This strip keeps dust out of the 4 mm slot along the top of a rodless cylinder, and holds up the soft sealing strip below it. Depths count from the barrel's top face.

- Recess for the strip: 10.4 wide, 0.8 deep. The slot's mouth is eased to 4.6.
- Sealing strip: its top lies at 2.4. From it rises a rib 1.5 wide with a bead 2 wide at 1.4; the bead's underside slopes at 50 degrees to the vertical, and its crest is at 0.95.
- At every pass a guide lifts our strip 3.7 by its edges, on a slope of 5 degrees, and a pad presses it home again. Speed is up to 1.5 m/s.
- Each end is held by two 2.5 mm pins, 413.2 and 423.2 from the middle. There is room out to 428.4.

It must stay down without air, from -30 to +80 °C. We need 6,000 a year.

The section is constant, must snap and must bend at every pass, so it is extruded polyamide, cut to length and pierced.

The flange is 10 wide and 0.8 thick: flush with the barrel, with 0.2 of play a side. Two legs 0.8 thick go down into the slot. They measure 3.7 across, which leaves 0.15 a side, and end 0.15 above the sealing strip.

Barbs on the legs leave 1.5 between them and so reach 0.25 under each side of the 2 mm bead. Their lead-in stands at 35 degrees to the vertical, so a pad can press them on. Their upper faces match the bead's slope but sit 0.1 higher, which pulls both strips onto their seats.

Deeper legs would hold no better and would strain more in every bend. Stretched in place, the strip is 856.4 long, with 2.6 holes for the pins. It is cut and pierced 3.5 shorter: 852.9 long, with the holes 411.45 and 421.45 from the middle. That stretch is more than the 2.8 by which polyamide outgrows the aluminium barrel between the inner pins from 20 to 80 °C (826.4 x 60 x 0.000057).

CAD program (CadQuery, mm):

```python
"""Cover strip, drawn straight and as stretched in place. Heights count from the bore's axis; the barrel's top face lies at TOP."""

import math
import cadquery as cq

STROKE = 26 * 25.4
DEAD_LENGTH = 200
AXIS_Z = 28
CAP_T = 23
CAP_W = 48
CAP_TOP = CAP_W - AXIS_Z
BARREL_L = STROKE + DEAD_LENGTH - 2 * CAP_T
TOP = 16.5
SLOT_LEAD = 0.3
COVER_W = 10
COVER_T = 0.8
COVER_Z = TOP - COVER_T
RIB_W = 1.5
BEAD_W = 2
BEAD_Z = 15.1
ZIP_LEAD = 35
ZIP_BACK = 50
LEG_T, LEG_Z, LEG_PLAY, ZIP_BITE = 0.8, 14.25, 0.05, 0.1  # the legs hook under the sealing strip's bead and draw that strip onto its seats
STRIP_L, STRIP_HOLE = BARREL_L + 2 * 21, 2.6
RETAINER_X = -11
GRUB_PITCH = 10
GRUB_XS = (RETAINER_X + GRUB_PITCH / 2, RETAINER_X - GRUB_PITCH / 2)
STRIP_HOLES = [s * (BARREL_L / 2 - x) for s in (-1, 1) for x in GRUB_XS]


def slope(degrees):
    return math.tan(math.radians(degrees))


def both_sides(half):
    """A closed outline from its right half, given from the top down."""
    return [*half, *((-y, z) for y, z in reversed(half) if y)]


def under_bead(y, bite=0.0):
    """A point of the slope on which bead and barb bear."""
    return y, BEAD_Z + bite + (y - BEAD_W / 2) / slope(ZIP_BACK)


def cover_section():
    """Its barbed legs lead into the slot and over the bead. Zipped together, the two strips clasp the barrel's lips, with or without air."""
    inner, tip = BEAD_W / 2 + LEG_PLAY, LEG_Z + (BEAD_W / 2 + LEG_PLAY - RIB_W / 2) / slope(ZIP_LEAD)
    return both_sides([(COVER_W / 2, TOP), (COVER_W / 2, COVER_Z), (inner + LEG_T, COVER_Z), (inner + LEG_T, LEG_Z + SLOT_LEAD), (inner + LEG_T - SLOT_LEAD, LEG_Z),
                       (inner, LEG_Z), (RIB_W / 2, tip), under_bead(RIB_W / 2, ZIP_BITE), under_bead(inner, ZIP_BITE), (inner, COVER_Z)])


section = cover_section()

strip = cq.Workplane("YZ").polyline(section).close().extrude(STRIP_L / 2, both=True)
holes = cq.Workplane("XY").pushPoints([(x, 0) for x in STRIP_HOLES]).circle(STRIP_HOLE / 2).extrude(CAP_TOP)

result = strip.cut(holes)
```
